- Function: leads air into a vacuum chamber from a hand valve above its roof.
- The valve has a female G1/4 socket 13 deep. It seals at the socket's floor, on a copper washer 11.5 × 7 × 2. Its body is a hexagon 27. Its knob's axis lies 36 above its base, and the knob ends 73 out from the stem's axis.
- The roof is a 5 sheet, 10 of water and an 8 wall, in 304L; both sheets are bored to suit.
- A rib 40 high runs past, its face 15.5 from the stem's axis.
- Someone may push the knob sideways with 100 N.
- High vacuum inside, cooling water round the foot. 25 a year.

The seal is at the bottom of the valve's socket, so the stem must press there and nowhere else. Its threaded end is 13 long. With the 2 washer on top, the valve's base stops 2 above the stem's shoulder, and all the tightening force goes into the copper.

The valve's corners reach 15.6 from the axis and the rib is 15.5 away, so the valve has to sit above the rib. The shoulder is 125 above the roof.

The body is 16 outside with a bore of 8. A 100 N push at the knob, 163 up, bends it with 16,300 N mm at the roof, or 43 MPa. The relief groove behind the thread, 11.3 across, is weaker: 3,800 N mm of bending and 7,300 of twist give about 70 MPa.

The foot runs 23 down through both sheets and is welded to each. I turn the stem from thick 304L tube.

The part in CadQuery (millimetres):

```python
"""Vent stem."""

import math
import cadquery as cq

G14 = (13.16, 1.337)
JACKET_T = 5
WATER_GAP = 10
WALL_T = 8
DOUBLE_T = JACKET_T + WATER_GAP + WALL_T
VENT_STEM = (1453, -18, 16, 125)
VENT_BORE = 8
VENT_NIPPLE_L = 13

# The outside thread, from the relief at its shoulder to its chamfered tip.
thread_d, pitch = G14
neck = round(thread_d - 1.4 * pitch, 1)
relief = math.ceil(3 * pitch) / 2

d, height = VENT_STEM[2:]

result = (
    cq.Workplane("XY", origin=(0, 0, -DOUBLE_T))
    .circle(d / 2)
    .extrude(DOUBLE_T + height)
    .faces(">Z")
    .workplane()
    .circle(neck / 2)
    .extrude(relief)
    .faces(">Z")
    .workplane()
    .circle(thread_d / 2)
    .extrude(VENT_NIPPLE_L - relief)
    .faces(">Z")
    .edges()
    .chamfer(round(0.7 * pitch, 1))
    .faces(">Z")
    .workplane()
    .hole(VENT_BORE)
)
```
